Please design the lid that closes the back of a pipe robot's link over its motors and circuit board. We need 24 a year.

Datum: one joint axis; x runs to the next joint at 120 mm, z up.
- End blocks stand at x 22.5 to 33 and 87 to 97.5, with 45 degree shoulders along y + z = 56.2. Their tops slope up toward mid-link by 10.7 degrees and hold M2 threads at x 27.9 and 92.1, y ±13.2, z 31.8.
- Flanks at y ±35.5 hold M2.5 threads at x 40 and 80, z 14.2.
- A foam gasket, 2.7 mm wide round a 48 x 54 mm window, lies on a deck at z 24 and is squeezed to 1.6 mm.
- Board top z 25.6; sockets to z 27.6 beyond y ±4.3.
- A tow cord needs a 10 mm way at y 0, z 32.6. The end blocks are grooved for it.
- The next link, with the same cover, bends back 68 degrees.
- Wheels of 30 mm radius turn about both joint axes beyond y ±25. Stay below z 43 and within y ±41. Splashes and scraping.

At 24 a year a mould can't pay, and the cover needs a tunnel, a rim and sloping ends in one piece. Powder-printed PA12 gives all three without a tool.

The shell is 2 mm thick, but only 1.5 mm over the cord's tunnel, 1 mm where the shoulders draw in over the end blocks, and 0.7 mm at the tips of the notches. Its back stands at z 39. That height can't run to the ends: with the next link bent back, z 39 needs x 39 tan 34° = 26.3, and the cover starts at 22.8. So the ends drop to z 32.9, where the limit is x 22.2.

A solid rim comes down to z 25.6 and squeezes the gasket all round. The cord runs in a 10.4 mm tunnel whose tube, 12.4 mm outside, passes 0.8 mm above the board and between the sockets. This keeps the cord out of the sealed bay. The tube's wall is only 1 mm, which leaves 0.4 mm of room to the sockets' upper edges. A 1.2 mm wall would leave 0.2 mm, and a print can stray by 0.3 mm. Notches in the roof at both ends let the cord out.

Four M2 screws hold it from above and four M2.5 from the sides. Below z 29.3 it starts at x 30.5, clear of the wheels.

CAD program (build123d, mm):

```python
"""Inner cover."""

import math
from functools import cache
from build123d import *

LINK = 120
END_X = 22.5
BACK_Z = 39
RIDGE_Y = 20
SIDE_Y = 37.5
COVER_T = 2
FLANGE_Z = 32.8
FLANGE_KNEE = (32, 34.6)
RAMP_X = 39
SKIRT_X = 30.5
SKIRT_Z = 17.2
SKIRT_FOOT = (37.5, 10.3)
SKIRT_ARCH = 13
CORNER_Y = 25
TUNNEL_D = 10.4
TUNNEL_Z = 32.6
NOTCH_Y = 7
NOTCH_X = 38.5
SPINE = (5, 0.3)  # half width and height of the low rib from notch to notch
FACET = (47, 0.7)  # where the shoulders begin to draw in toward the ends, and by how much
FLANGE_SCREW = (27.5, 13.2)
SIDE_SCREW = (40, 14.2)
DECK_Z = 24
BLOCK_X = 33
BAY_X = 36
BAY_Y = 27
SQUEEZED = 1.6
CLEAR = {2: 2.4, 2.5: 2.9, 3: 3.4}
X, Y, Z = Vector(1, 0, 0), Vector(0, 1, 0), Vector(0, 0, 1)
UP = (Align.CENTER, Align.CENTER, Align.MIN)
DOWN = (Align.CENTER, Align.CENTER, Align.MAX)
HALF_TURN = Rot(0, 0, 180)
OTHER_END = Pos(LINK, 0, 0) * HALF_TURN


def sin(degrees):
    return math.sin(math.radians(degrees))


def cos(degrees):
    return math.cos(math.radians(degrees))


def at(point, way, x_dir=None):
    """A place whose z points along way; for a screw, the way its head looks."""
    return Location(Plane(Vector(point), x_dir=x_dir, z_dir=way))


def outline(points, plane=Plane.XY, radii=None):
    """A sketch through the points; radii rounds the corners that it names by number."""
    with BuildSketch() as sketch:
        with BuildLine():
            Polyline(*points, close=True)
        make_face()
        for k, r in (radii or {}).items():
            fillet(sketch.vertices().sort_by_distance((*points[k], 0))[0], r)
    return plane * sketch.sketch


def both_sides(half):
    return [*half, *[(-y, z) for y, z in reversed(half)]]


def both_ends(half):
    return [*half, *[(LINK - x, z) for x, z in reversed(half)]]


def block(x, y, z, mode=Mode.ADD, on=Location()):
    with Locations(on * Pos(sum(x) / 2, sum(y) / 2, sum(z) / 2)):
        Box(abs(x[1] - x[0]), abs(y[1] - y[0]), abs(z[1] - z[0]), mode=mode)


def bore(places, d, depth):
    """Holes down from each place; a negative depth goes up."""
    with Locations(*places):
        Cylinder(d / 2, abs(depth), align=DOWN if depth > 0 else UP, mode=Mode.SUBTRACT)


def below(places, depth):
    return [p * Pos(0, 0, -depth) for p in places]


FLANGE_SLOPE = (FLANGE_KNEE[1] - FLANGE_Z) / (FLANGE_KNEE[0] - END_X)
FLANGE_HOLES = [end * at((FLANGE_SCREW[0], k * FLANGE_SCREW[1], FLANGE_Z + FLANGE_SLOPE * (FLANGE_SCREW[0] - END_X)), (-FLANGE_SLOPE, 0, 1))
                for end in (Location(), OTHER_END) for k in (1, -1)]
SIDE_HOLES = [at((x, k * SIDE_Y, SIDE_SCREW[1]), k * Y) for x in (SIDE_SCREW[0], LINK - SIDE_SCREW[0]) for k in (1, -1)]


@cache
def inner_hull(under):
    """The inner link's back and flanks, that far under the cover's face."""
    slant = under * math.tan(math.radians(22.5))
    ramp = [(END_X, FLANGE_Z), FLANGE_KNEE, (RAMP_X, BACK_Z), (LINK / 2, BACK_Z)]
    normals = [Vector(a[1] - b[1], b[0] - a[0]).normalized() for a, b in zip(ramp, ramp[1:])]
    knees = [Vector(p) - (m + n) * under / (1 + m.dot(n)) for p, m, n in zip(ramp[1:], normals, normals[1:])]
    section = both_sides([(SIDE_Y - under, -20), (SIDE_Y - under, BACK_Z + RIDGE_Y - SIDE_Y - slant), (RIDGE_Y - slant, BACK_Z - under + 0.01)])
    side = both_ends([(END_X, -20), (END_X, FLANGE_Z - under / normals[0].Y), *[(k.X, k.Y) for k in knees]])
    with BuildPart() as hull:
        extrude(outline(section, Plane.YZ, {1: 7 - under, 2: 7 - under, 3: 7 - under, 4: 7 - under}), LINK, dir=X)
        extrude(outline(side, Plane.XZ, {2: 4 + under, 3: 7 - under, 4: 7 - under, 5: 4 + under}), SIDE_Y + 1, both=True, mode=Mode.INTERSECT)
    return hull.part


@cache
def make_inner_cover():
    x0, rim = END_X + 0.3, DECK_Z + SQUEEZED
    with BuildPart() as cover:
        add(inner_hull(0))
        with BuildSketch(Plane.XZ):
            with BuildLine():
                edge = Polyline(SKIRT_FOOT, (SKIRT_X, SKIRT_Z), (SKIRT_X, FLANGE_Z - 3.5), (x0, FLANGE_Z - 3.5), (x0, BACK_Z + 1), (LINK / 2, BACK_Z + 1))
                mirror(edge, Plane.YZ.offset(LINK / 2))
                ThreePointArc(SKIRT_FOOT, (LINK / 2, SKIRT_ARCH), (LINK - SKIRT_FOOT[0], SKIRT_FOOT[1]))
            make_face()
        extrude(amount=SIDE_Y + 1, both=True, mode=Mode.INTERSECT)
        plan = both_ends([(SKIRT_X - 0.1, -SIDE_Y - 1), (SKIRT_X - 0.1, -CORNER_Y - 4.5), (x0 - 0.1, 0.5 - CORNER_Y), (x0 - 0.1, CORNER_Y - 0.5),
                          (SKIRT_X - 0.1, CORNER_Y + 4.5), (SKIRT_X - 0.1, SIDE_Y + 1)])
        extrude(outline(plan, radii={2: 4, 3: 4, 8: 4, 9: 4}), BACK_Z + 1, both=True, mode=Mode.INTERSECT)
        half, height = SPINE
        extrude(outline(both_sides([(half + 1, BACK_Z - height), (half - 1, BACK_Z + height)]), Plane.YZ.offset(RAMP_X + 2)), LINK - 2 * RAMP_X - 4, dir=X)
        start, depth = FACET
        for end in (Location(), OTHER_END):
            for side in (1, -1):
                facet = end * at((start, side * RIDGE_Y, BACK_Z), (-depth / (start - SKIRT_X), side * sin(45), cos(45)), (1, 0, depth / (start - SKIRT_X) / cos(45)))
                block((END_X - start - 1, 0), (-SIDE_Y, SIDE_Y), (0, 2 * depth), Mode.SUBTRACT, facet)
        # Inside: a rim on the gasket and the tunnel's tube stay
        with BuildPart(mode=Mode.SUBTRACT):
            add(inner_hull(COVER_T))
            block((BLOCK_X + 0.3, LINK - BLOCK_X - 0.3), (-SIDE_Y, SIDE_Y), (rim, BACK_Z), Mode.SUBTRACT)
            with BuildPart():
                add(inner_hull(COVER_T))
                block((BAY_X, LINK - BAY_X), (-BAY_Y, BAY_Y), (rim - 1, BACK_Z), Mode.INTERSECT)
                bore([at((0, 0, TUNNEL_Z), X)], TUNNEL_D + 2, -LINK)  # a 1 mm wall, 0.4 clear of the board's sockets
        bore([at((0, 0, TUNNEL_Z), X)], TUNNEL_D, -LINK)
        notch = outline([(END_X, -NOTCH_Y), (NOTCH_X - 3, 2.2 - NOTCH_Y), (NOTCH_X, -1.5), (NOTCH_X, 1.5), (NOTCH_X - 3, NOTCH_Y - 2.2), (END_X, NOTCH_Y)],
                        Plane.XY.offset(TUNNEL_Z - 2), {1: 3, 2: 3, 3: 3, 4: 3})
        for end in (Location(), OTHER_END):
            extrude(end * notch, 10, dir=Z, mode=Mode.SUBTRACT)
        bore(below(FLANGE_HOLES, -1), CLEAR[2], COVER_T + 1.5)
        bore(SIDE_HOLES, CLEAR[2.5], COVER_T + 0.5)
    return cover.part


result = make_inner_cover()
```
